Users of a robot arm want to screw a cable clamp of their own to a thin cover on its forearm. The cover is 2 mm aluminium, too thin to hold a thread. This part sits behind it and takes the screws.

Positions are in mm from the first hole in the cover, x toward the wrist:

- Cover holes for M4 screws: (0, 0), (30, -15) and (30, 15).
- The room behind is 32 high either side of the middle, and reaches 44 behind the first hole.
- A turning shaft end, 14 across, at x = 59 comes within 3 of the cover.
- Fixed screw heads lie 22 beneath the cover.
- The load is the tug of a cable, in any direction.
- The part must stay in place when the cover is taken off.
- One per arm, 400 arms a year.

Two millimetres of cover hold fewer than three turns of an M4 thread. A 6 mm aluminium plate holds more than eight, enough for the tug of a cable, and still leaves 16 mm to the screw heads beneath.

I make it 42 mm square with 4 mm corners. That puts 6 mm from each hole's centre to the nearest edge and spreads the pull over the sheet. Its front edge ends 16 mm short of the turning shaft.

The blank is cut by laser, then drilled and tapped in a jig. Three M4 x 8 screws pass the cover and end flush with the plate's back. They hold it to the cover until a clamp is fitted, and close the holes against dust. With all three out, the plate drops inside, and a clamp that spans the holes can't sit down over heads that are still in. So the user should switch off the arm's power and lock the switch, take the cover off, hold the plate behind it while the clamp is screwed on, and then put the cover back.

CAD program (build123d, mm):

```python
"""Nut plate. The first hole, from which the brief counts, is at x = 486, y = 0 here; the face at z = 6 lies against the cover."""

import math
from typing import NamedTuple
from build123d import *

DRAFT = 1.5  # of the sand castings
LEAD = 0.6  # lead-in chamfer of pilots and seats
BREAK = 0.4  # chamfer of the milled edges that a hand meets
PITCH = {3: 0.5, 4: 0.7, 5: 0.8, 6: 1.0, 8: 1.25, 10: 1.5, 12: 1.75, 16: 2.0, 25: 1.5}
SUB = Mode.SUBTRACT


def top(z, x=0, y=0):
    return Plane((x, y, z), (1, 0, 0), (0, 0, 1))


def polar(radius, angle, x=0, y=0):
    return x + radius * math.cos(math.radians(angle)), y + radius * math.sin(math.radians(angle))


def corners(points):
    """A polygon's corners (x, y[, radius]) as the circles that round them, anticlockwise; a hollow corner has a negative radius."""
    if sum(a[0] * b[1] - b[0] * a[1] for a, b in zip(points, points[1:] + points[:1])) < 0:
        points = points[::-1]
    circles = []
    for before, here, after in zip(points[-1:] + points[:-1], points, points[1:] + points[:1]):
        radius = here[2] if len(here) > 2 else 0
        u, v = ((Vector(p[:2]) - Vector(here[:2])).normalized() for p in (before, after))
        centre = Vector(here[:2]) + (u + v) * (radius / abs(u.cross(v).Z)) if radius else Vector(here[:2])
        circles.append((centre.X, centre.Y, math.copysign(radius, v.cross(u).Z)))
    return circles


def oblong(x0, x1, y0, y1, radius=0):
    return corners([(x0, y0, radius), (x1, y0, radius), (x1, y1, radius), (x0, y1, radius)])


def grown(circles, by):
    return [(x, y, r + by) for x, y, r in circles]


def tangents(circles):
    """The straight runs of a band laid anticlockwise round the circles: start, end and outward direction of each."""
    runs = []
    for (x0, y0, r0), (x1, y1, r1) in zip(circles, circles[1:] + circles[:1]):
        out = math.degrees(math.atan2(y1 - y0, x1 - x0) - math.acos(max(-1, min(1, round((r0 - r1) / math.hypot(x1 - x0, y1 - y0), 12)))))
        runs.append((polar(r0, out, x0, y0), polar(r1, out, x1, y1), out))
    return runs


def outline(circles):
    """The face inside that band: arcs and their tangents."""
    if len(circles) == 1:
        return Face(Wire.make_circle(circles[0][2], top(0, *circles[0][:2])))
    runs, edges = tangents(circles), []
    for (x, y, r), (_, arrive, way_in), (leave, end, way_out) in zip(circles, runs[-1:] + runs[:-1], runs):
        if abs(r) > 1e-6:
            turn = (way_out - way_in) % 360 if r > 0 else -((way_in - way_out) % 360)
            edges.append(Edge.make_three_point_arc(arrive, polar(r, way_in + turn / 2, x, y), leave))
        if math.dist(leave, end) > 1e-4:
            edges.append(Edge.make_line(leave, end))
    return Face(Wire(edges))


def prism(face, circles, start, end):
    """An outline extruded between two heights over a face."""
    return Solid.extrude(face.offset(start) * outline(circles), face.z_dir * (end - start))


def leaned(circles, rise, draft=DRAFT):
    """What draft leaves of an outline at a height over its foot."""
    return grown(circles, -abs(rise) * math.tan(math.radians(draft)))


def drafted(face, circles, start, end, edge=0, draft=DRAFT):
    """An outline drawn from one height to another with draft, and the far edge rounded."""
    with BuildPart() as part:
        loft([face.offset(start) * outline(circles), face.offset(end) * outline(leaned(circles, end - start, draft))], ruled=True)
        if edge:
            fillet(part.faces().sort_by(Axis(face.origin, face.z_dir))[-1 if end > start else 0].edges(), edge)
    return part.part


def turned(profile, face=Plane.XY):
    """A profile of (radius, height[, corner radius]) revolved about the face's normal."""
    section = Plane(face.origin, face.x_dir, -face.y_dir) * outline(corners(list(profile)))
    return Solid.revolve(section, 360, Axis(face.origin, face.z_dir))


class Holes(NamedTuple):
    """Like holes that enter a face. A tapped hole has its thread's diameter and length; sink is a counterbore's diameter, and its height over the face;
    the mouth of a hole that stays open is broken by a countersink."""
    name: str
    face: Plane
    at: list
    d: float
    depth: float
    kind: str = "drill"
    through: bool = False
    sink: tuple = ()
    point: float = 140
    broken: bool = False

    @property
    def core(self):
        """The drill's diameter."""
        return round(self.d - PITCH[self.d] + 0.01, 1) if self.kind == "tap" else self.d

    @property
    def drilled(self):
        """The depth of the drill's full diameter."""
        return self.depth + (0 if self.through else 2.5 * PITCH[self.d] if self.kind == "tap" else 1 if self.kind == "ream" else 0)

    def solids(self):
        point = 0 if self.through else self.core / 2 / math.tan(math.radians(self.point / 2))
        profile = [(0, 0.5), (self.d / 2, 0.5), (self.d / 2, -self.depth - 0.5 * self.through)]
        if self.sink:
            profile[:2] = [(0, self.sink[1]), (self.sink[0] / 2, self.sink[1]), (self.sink[0] / 2, 0), (self.d / 2, 0)]
        if self.broken:
            profile[1:2] = [(self.d / 2 + BREAK + 0.5, 0.5), (self.d / 2, -BREAK)]
        if self.kind == "tap" and not self.through:
            profile += [(self.core / 2, -self.depth), (self.core / 2, -self.drilled)]
        if self.kind == "ream":
            profile[-1] = (self.d / 2, -self.drilled)
        hole = turned(profile + [(0, profile[-1][1] - point)])
        return [hole.moved(place) for place in self.places()]

    def places(self, above=0):
        return [Location(self.face) * Pos(x, y, above) for x, y in self.at]

    def threads(self):
        return [{"male": False, "d": self.d, "pitch": PITCH[self.d], "from": tuple(p.position), "to": tuple((p * Pos(0, 0, -self.depth)).position)} for p in self.places()]


def tapped(name, face, at, d, depth, through=False, broken=False):
    return Holes(name, face, at, d, depth, "tap", through, broken=broken)


class Seat(NamedTuple):
    """A round seat, bore or spot face, cut from its floor up to a height. A fit has a lead-in at that height."""
    name: str
    face: Plane
    d: float
    height: float
    fit: bool = False

    def solids(self):
        r, h = self.d / 2, self.height
        mouth = [(r, h - LEAD), (r + LEAD, h), (0, h)] if self.fit else [(r, h), (0, h)]
        return [turned([(0, 0), (r, 0), *mouth], self.face)]


class Chamfer(NamedTuple):
    """Breaks the edge that an outline makes on a face: round a boss, or at the mouth of a hollow."""
    name: str
    face: Plane
    circles: list
    mouth: bool = False

    def solids(self):
        if self.mouth:
            return [drafted(self.face, grown(self.circles, BREAK + 0.1), 0.1, -BREAK - 0.1, draft=45)]
        return [prism(self.face, grown(self.circles, 2), -BREAK - 1, 0.1).cut(drafted(self.face, grown(self.circles, 1), -BREAK - 1, 0.1, draft=45))]


def machine(cuts):
    """Takes the cuts out of the part that is being built."""
    stage = lambda cut: 2 if isinstance(cut, Holes) else isinstance(cut, Chamfer) or isinstance(cut, Seat) and cut.fit
    for k in range(3):  # faces, fits and chamfers, holes
        if tools := [solid for cut in cuts if stage(cut) == k for solid in cut.solids()]:
            add(tools, mode=SUB)


def plate(circles, thickness, holes=(), windows=()):
    """A flat piece on z = 0; holes: (diameter, places)."""
    with BuildPart() as part:
        with BuildSketch():
            add(outline(circles))
            for d, places in holes:
                with Locations(*places):
                    Circle(d / 2, mode=SUB)
            for window in windows:
                add(outline(window), mode=SUB)
        extrude(amount=thickness)
    return part.part


NUT_PLATE_SCREWS = [(486, 0), (516, -15), (516, 15)]
NUT_PLATE_T = 6
NUT_PLATE_THREADS = tapped("screws", top(NUT_PLATE_T), NUT_PLATE_SCREWS, 4, NUT_PLATE_T, True)


def nut_plate_blank():
    """Behind the right cover, it takes the screws of a user's cable clamp."""
    return plate(oblong(480, 522, -21, 21, 4), NUT_PLATE_T)


with BuildPart() as part:
    add(nut_plate_blank())
    machine([NUT_PLATE_THREADS])

result = part.part
```
